A plate centrifuge needs the shaft that carries and turns its 1.6 kg rotor. Positions run from the outer face of the front wall. Ball bearings with 10 mm bores sit at 4.4 to 12.4 and 192 to 200 mm; the front one floats, and the rear one's outer ring is fixed and must place the shaft. Lip seals for 12 mm sit at 14.7 to 21.7 and 183.3 to 190.3. The rotor's 12 H7 hubs lie at 24.5 to 43.5 and 161.5 to 180.5, each with two opposed M5 set screws, at 36.5 and 168.5; the rotor must not wander along the shaft. A coupling clamps a 10 mm end from 207 to 218. A closed cap at 3 and the motor's shaft at 225 limit the length. Peak torque is 1.9 N m, speed 3,500 rpm, imbalance 93 N. Salt buffer at 50 °C wets everything between the seals. 120 a year.

Salt buffer decides the material, stainless 316. The shaft is turned and then ground, because bearings, seals and hubs all need close diameters.

The middle is 11.98 mm, so it slips through both 12 H7 hubs. The bearing seats are 10.01 for a tight fit, and the coupling's end is 9.99 so that the clamp slides on. Under the seal lips the steel is ground under size, hard chromed and ground flush: the tracks resist wear and still pass the hubs.

A groove 1.1 wide just outside each hub takes a circlip, and the two place the rotor. The rear bearing sits between a shoulder at 192 and a third circlip at 200. Flats 8 long, 5.4 from the axis, give the set screws a seat, and a burr there can't jam in the bore. The weakest section under torque is the 9.6 mm groove, at 16 × 1,900 / (π × 9.6³) = 11 MPa.

The part in OpenSCAD (millimetres):

```openscad
// Rotor shaft. Where the seals' lips run it is ground under size, hard chromed and ground flush,
// so that it slips through the hubs with 0.02 of play. A circlip at each hub places the rotor.

$fn = 96;

WALL_T = 16;
REAR_X = 189;
MID_X = (WALL_T + REAR_X) / 2;
ROTOR_L = 156;
SET_SCREW_X = 66;
SHAFT_D = 11.98;
JOURNAL_D = 10;
SHAFT_X = [3.5, 219];
FLAT_AT = 5.4;
FLAT_L = 8;
BEARING_SEAT_D = JOURNAL_D + 0.01;  // m5 in the bearings
SHAFT_END_D = JOURNAL_D - 0.01;  // g6 in the coupling
BEARING_W = 8;
WAVE_H = 1.4;
CAP_T = 3;
FRONT_BEARING_X = CAP_T + WAVE_H;
REAR_BEARING_X = 192;
CLIP_GROOVE_D = 9.6;  // DIN 471 10 x 1 behind the rear bearing
HUB_GROOVE_D = 11.5;  // 12 x 1 at each hub
CLIP_GROOVE_W = 1.1;
HUB_GROOVE_X = [MID_X - ROTOR_L / 2 - CLIP_GROOVE_W, MID_X + ROTOR_L / 2];
LEAD_IN = 0.5;

// The solid of an (r, x) profile about the x axis.
module turned(profile) {
    rotate([0, 90, 0])
        rotate_extrude()
            polygon(profile);
}

// (r, x) from the front end to the rear.
function shaft_profile() =
    let (
        x0 = SHAFT_X[0],
        x1 = SHAFT_X[1],
        j = BEARING_SEAT_D / 2,
        r = SHAFT_D / 2,
        end = SHAFT_END_D / 2,
        front = FRONT_BEARING_X + BEARING_W,
        groove = REAR_BEARING_X + BEARING_W
    )
    [
        [0, x0],
        [j - LEAD_IN, x0],
        [j, x0 + LEAD_IN],
        [j, front],
        [r - 0.4, front],
        [r, front + 1],
        [r, REAR_BEARING_X - 1],
        [r - 0.4, REAR_BEARING_X],
        [j, REAR_BEARING_X],
        [j, groove],
        [CLIP_GROOVE_D / 2, groove],
        [CLIP_GROOVE_D / 2, groove + CLIP_GROOVE_W],
        [end, groove + CLIP_GROOVE_W],
        [end, x1 - LEAD_IN],
        [j - LEAD_IN, x1],
        [0, x1]
    ];

difference() {
    turned(shaft_profile());

    for (x = HUB_GROOVE_X)
        turned([
            [HUB_GROOVE_D / 2, x],
            [SHAFT_D, x],
            [SHAFT_D, x + CLIP_GROOVE_W],
            [HUB_GROOVE_D / 2, x + CLIP_GROOVE_W]
        ]);

    // flats for the set screws
    for (x = [-SET_SCREW_X, SET_SCREW_X], side = [0, 1])
        mirror([0, 0, side])
            translate([MID_X + x - FLAT_L / 2, -SHAFT_D, FLAT_AT])
                cube([FLAT_L, 2 * SHAFT_D, SHAFT_D - FLAT_AT]);
}
```
